Guests and staff open a sideboard's mirrored doors and drawers by this one handle, pinching it with two or three fingers.

- It seats on the end of a metal sleeve, 8 mm outside diameter, that stands 2.8 mm proud of the mirror. An M4 screw comes out of the sleeve by 9 mm and clamps the handle to it.
- The sleeve passes through a 10 mm hole in the glass, which must not show. A soft ring, 12 mm outside and 3 mm thick, lies round the sleeve and should be lightly squeezed.
- Loads: a 100 N pull straight out, and a 100 N hand leaning on it.
- It must match brass-coloured edging and have no sharp rim.
- Four to a cabinet, 800 a year.

A small round handle with a threaded hole is lathe work, and 800 a year suits a CNC lathe fed with bar. Free-cutting brass C360 turns and taps cleanly and gives the right colour; it is polished and lacquered.

The shape flares from an 11 mm foot to just under 22 mm at the rim, so fingertips hook behind it and don't rely on friction. The foot is wider than the 10 mm hole in the glass and hides it from in front. It lands on the sleeve's end and squeezes the soft ring by 0.2 mm, so no clamping force reaches the mirror.

At 18 mm long the knob has room for an M4 thread 11 mm deep, 2 mm more than the screw uses, so the screw tightens before it runs out of thread. The drilling goes to 13.5 mm to give the tap room, and leaves 4.5 mm of metal under the face. The face is domed by 2 mm, and the rim is rounded to 0.8 mm.

The part in FreeCAD (millimetres):

```python
"""Knob."""

import math

import FreeCAD as App
import Part
from FreeCAD import Vector

KNOB_D = 22
KNOB_FOOT_D = 11
KNOB_L = 18
KNOB_DOME = 2
KNOB_R = 0.8
KNOB_THREAD, KNOB_THREAD_DEEP, KNOB_DRILL, KNOB_DRILL_DEEP = 4, 11, 3.3, 13.5  # M4 knob screw

# Sphere radius of the dome, from its chord and height
DOME_R = ((KNOB_D / 2) ** 2 + KNOB_DOME**2) / (2 * KNOB_DOME)
DOME_MID = Vector(KNOB_D / 4, 0, KNOB_L - DOME_R + math.sqrt(DOME_R**2 - (KNOB_D / 4) ** 2))

base = Vector(0, 0, 0)
foot = Vector(KNOB_FOOT_D / 2, 0, 0)
rim = Vector(KNOB_D / 2, 0, KNOB_L - KNOB_DOME)
top = Vector(0, 0, KNOB_L)

profile = Part.Wire([
    Part.LineSegment(base, foot).toShape(),
    Part.LineSegment(foot, rim).toShape(),
    Part.Arc(rim, DOME_MID, top).toShape(),
    Part.LineSegment(top, base).toShape(),
])
knob = Part.Face(profile).revolve(base, Vector(0, 0, 1), 360)

rim_edges = [e for e in knob.Edges if all(abs(v.Z - rim.z) < 1e-4 for v in e.Vertexes)]
knob = knob.makeFillet(KNOB_R, rim_edges)

knob = knob.cut(Part.makeCylinder(KNOB_THREAD / 2, KNOB_THREAD_DEEP))
knob = knob.cut(Part.makeCylinder(KNOB_DRILL / 2, KNOB_DRILL_DEEP))

result = knob
Part.show(result)
```
